A robot's goods bay has a moulded ABS floor that ends 2 mm short of the front shell's inside. Drinks must not run down that gap to the electrics; they may run out over the doorway's sill. Design the seal: 1,500 a year.

Datum: the bay floor's top face and the robot's axis; x to the right, y backwards, mm. The sill is 8 up. The shell's inside is 185 ahead of the axis in the middle and curves back to 159 ahead at x = ±120. The floor's front edge follows it, and its side walls stand about 137 from the middle.

At the left front corner the floor is cut out for a hinge, left of x = -121 and ahead of y = -110. The cut's side leans, and reaches x = -117.7 at the floor's front edge. An arm turns over that corner, from 29 up. The floor comes in from behind, with the seal already on it, and meets the shell last. Indoor, 0 to 40 °C, wiped with detergent.

Since the floor slides up to the shell last, the seal is bonded to the floor and touches the shell only with a soft lip. EPDM stands water and detergent well. Fats swell it, so greasy spills should be wiped up. The curved run, the corner and the lip in one piece call for moulding, in a tool that parts under the lip.

Along the front, a dam 5 mm thick stands 7.8 mm high, just under the sill, so that a flood can leave over the sill. At its top a lip 1.2 mm thick reaches across the gap and would overlap the shell by 0.9 mm, so it is bent and stays pressed on when the parts vary a little.

Round the hinge's cut-out there is no shell to seal on. The dam is 8 mm higher there, 15.8 in all, so liquid can't run over it before it reaches the sill. That still leaves 13 mm under the turning arm.

The lip's top is 0.2 mm under the sill. With open ends, it would leave a slot to the shell above it, 3 mm wide at the high dam and 2 mm at the right side wall, and a flood would run off there to the electrics. So the dam is 15.8 mm high over its last 5 mm on the right too, and at both ends a soft web 1.2 mm thick carries it across the slot, with the same 0.9 mm of overlap as the lip.

The left web stands in the doorway's corner. It presses on the shell up to 1.2 mm above the lip, which is past the sill's edge, and higher up on the shut door, whose back lies 1 mm further in than the shell's inside. While the door is open, that upper part stands free, but a flood then leaves over the open sill, which rises beside the web.

The model, in FreeCAD:

```python
"""Sill seal. A dam that is bonded along the liner's front edge and round its notch, with a lip that presses on the front shell and a web at each end.

The liner is the moulding that forms the bay's floor and side walls, and its notch is the hinge's cut-out.
Heights are from the ground: the bay floor's top face is at z = 375.
"""

import math
import FreeCAD as App
import Part
from FreeCAD import Vector


def slope(angle):
    return math.tan(math.radians(angle))


WALL = 3
BODY_ROWS = ((292, 189, 189, 2.7), (400, 188, 188, 2.69), (510, 187, 187, 2.68), (620, 186, 186, 2.66), (730, 185, 184, 2.6), (830, 183, 181, 2.34), (925, 182, 177, 2.06))
LEAN = 1.5
CREST = 6
DOOR_H = 280
DOOR_SUNK = 1
DOOR_Z = 523
BAY_Z = 372
LINER_HALF, LINER_H, LINER_BACK, LINER_CORNER, LINER_DRAFT = 139.5, 334, 140, 18, 0.75
SEAL_W, SEAL_LIP, SEAL_PRESS, SEAL_DAM = 5, 1.2, 0.9, 8  # the sill seal is level with the sill, and higher round the hinge and at its right end
HINGE = (-132, -123)
LINER_NOTCH = (HINGE[0] + 11, HINGE[1] + 13)


def outline(z, a, b, n, centre=0.0, lean=0.0, way=-1):
    """Half of a rounded-square section, on the side of Y given by way."""
    turns = [k * math.pi / 400 for k in range(401)]
    rise = [abs(math.sin(t)) ** (2 / n) if 0 < k < 400 else 0 for k, t in enumerate(turns)]
    fine = [Vector((a - lean * b * r) * math.copysign(abs(math.cos(t)) ** (2 / n), math.cos(t)), centre + way * b * r, z) for t, r in zip(turns, rise)]
    run = [0.0]
    for p, q in zip(fine, fine[1:]):
        run.append(run[-1] + (q - p).Length)
    points = [fine[0]]
    for k in range(1, 16):
        s = run[-1] * k / 16
        i = sum(r <= s for r in run) - 1
        points.append(fine[i] + (fine[i + 1] - fine[i]) * ((s - run[i]) / (run[i + 1] - run[i])))
    points.append(fine[-1])
    ends = []
    for end in (1, -1):
        tangent = Vector(-lean, way * end, 0)
        tangent.normalize()
        ends.append(tangent * (run[-1] / 16))
    curve = Part.BSplineCurve()
    curve.interpolate(Points=points, InitialTangent=ends[0], FinalTangent=ends[1], Parameters=[float(k) for k in range(17)])
    return curve.toShape()


def half_section(row, inset):
    z, a, b, n = row
    edge = outline(z, a - inset, b + CREST - inset, n, CREST, slope(LEAN))
    return Part.Wire([edge, Part.makeLine(edge.valueAt(edge.LastParameter), edge.valueAt(edge.FirstParameter))])


def rounded_rectangle(y, half, low, high, radius):
    """An upright rounded rectangle, square to Y."""
    def at(px, pz):
        return Vector(px, y, pz)

    r, m = radius, radius * (1 - math.sqrt(0.5))
    return Part.Wire([
        Part.makeLine(at(-half + r, low), at(half - r, low)),
        Part.Arc(at(half - r, low), at(half - m, low + m), at(half, low + r)).toShape(),
        Part.makeLine(at(half, low + r), at(half, high - r)),
        Part.Arc(at(half, high - r), at(half - m, high - m), at(half - r, high)).toShape(),
        Part.makeLine(at(half - r, high), at(-half + r, high)),
        Part.Arc(at(-half + r, high), at(-half + m, high - m), at(-half, high - r)).toShape(),
        Part.makeLine(at(-half, high - r), at(-half, low + r)),
        Part.Arc(at(-half, low + r), at(-half + m, low + m), at(-half + r, low)).toShape(),
    ])


def liner_body(inset):
    """The liner's form: its floor is level, so its roof takes the draft of both."""
    sections = []
    for y in (LINER_BACK - inset, -200 - inset):
        taper = (y + LINER_BACK) * slope(LINER_DRAFT)
        low = BAY_Z + inset
        sections.append(rounded_rectangle(y, LINER_HALF - taper - inset, low, low + LINER_H - 2 * (taper + inset), LINER_CORNER - inset))
    return Part.makeLoft(sections, True, True)


SILL_Z = DOOR_Z - DOOR_H / 2 - 0.2

(z0, *below), (z1, *above) = BODY_ROWS[:2]
size = [a + (b - a) * (SILL_Z - z0) / (z1 - z0) for a, b in zip(below, above)]


def inside(inset, z, height):
    return Part.Face(half_section((z, *size), inset)).extrude(Vector(0, 0, height))


def band(outer, inner, z, height):
    """The strip between two insets of the body's section."""
    return inside(outer, z, height).cut(inside(inner, z, height))


floor, x, y = BAY_Z + WALL, LINER_NOTCH[0] + 3.5, LINER_NOTCH[1] + 0.5
right, top = LINER_HALF - WALL - SEAL_W, SILL_Z + SEAL_DAM

# it turns up into a web at each end; the left one stays low here, and ends just above the sill's edge
profile = [(x, SILL_Z - SEAL_LIP), (right + SEAL_LIP, SILL_Z - SEAL_LIP), (right + SEAL_LIP, top), (right, top), (right, SILL_Z),
           (x + SEAL_LIP, SILL_Z), (x + SEAL_LIP, SILL_Z + SEAL_LIP), (x, SILL_Z + SEAL_LIP)]
profile = Part.makePolygon([Vector(px, y, pz) for px, pz in profile + profile[:1]])
lip = band(WALL - SEAL_PRESS, WALL + 1.8, floor, 20).common(Part.Face(profile).extrude(Vector(0, -200, 0)))

seal = band(WALL + 1.5, WALL + 1.5 + SEAL_W, floor, top - floor)
seal = seal.common(Part.makeBox(LINER_HALF - 2 - x, 200, top - floor, Vector(x, y - 200, floor)))
seal = seal.cut(Part.makeBox(300, 400, 20, Vector(right - 300, -200, SILL_Z)))  # only the right end stays high

# the dam round the notch, with its outer corner rounded
bend = SEAL_W * math.sqrt(0.5)
notch = Part.Wire([
    Part.makePolygon([Vector(x, y, floor), Vector(x, -180, floor), Vector(x + SEAL_W, -180, floor), Vector(x + SEAL_W, y, floor)]),
    Part.Arc(Vector(x + SEAL_W, y, floor), Vector(x + bend, y + bend, floor), Vector(x, y + SEAL_W, floor)).toShape(),
    Part.makePolygon([Vector(x, y + SEAL_W, floor), Vector(-LINER_HALF, y + SEAL_W, floor), Vector(-LINER_HALF, y, floor), Vector(x, y, floor)]),
])
notch = Part.Face(notch).extrude(Vector(0, 0, top - floor)).common(inside(WALL + 3, floor, top - floor))
seal = seal.fuse(notch).removeSplitter().common(liner_body(WALL))

# the left web's upper part, which presses on the shut door
web = band(WALL + DOOR_SUNK - SEAL_PRESS, WALL + 3.3, SILL_Z, SEAL_DAM)
web = web.common(Part.makeBox(SEAL_LIP, 200, SEAL_DAM, Vector(x, y - 200, SILL_Z)))

result = seal.fuse(lip).removeSplitter().fuse(web).removeSplitter()
Part.show(result)
```
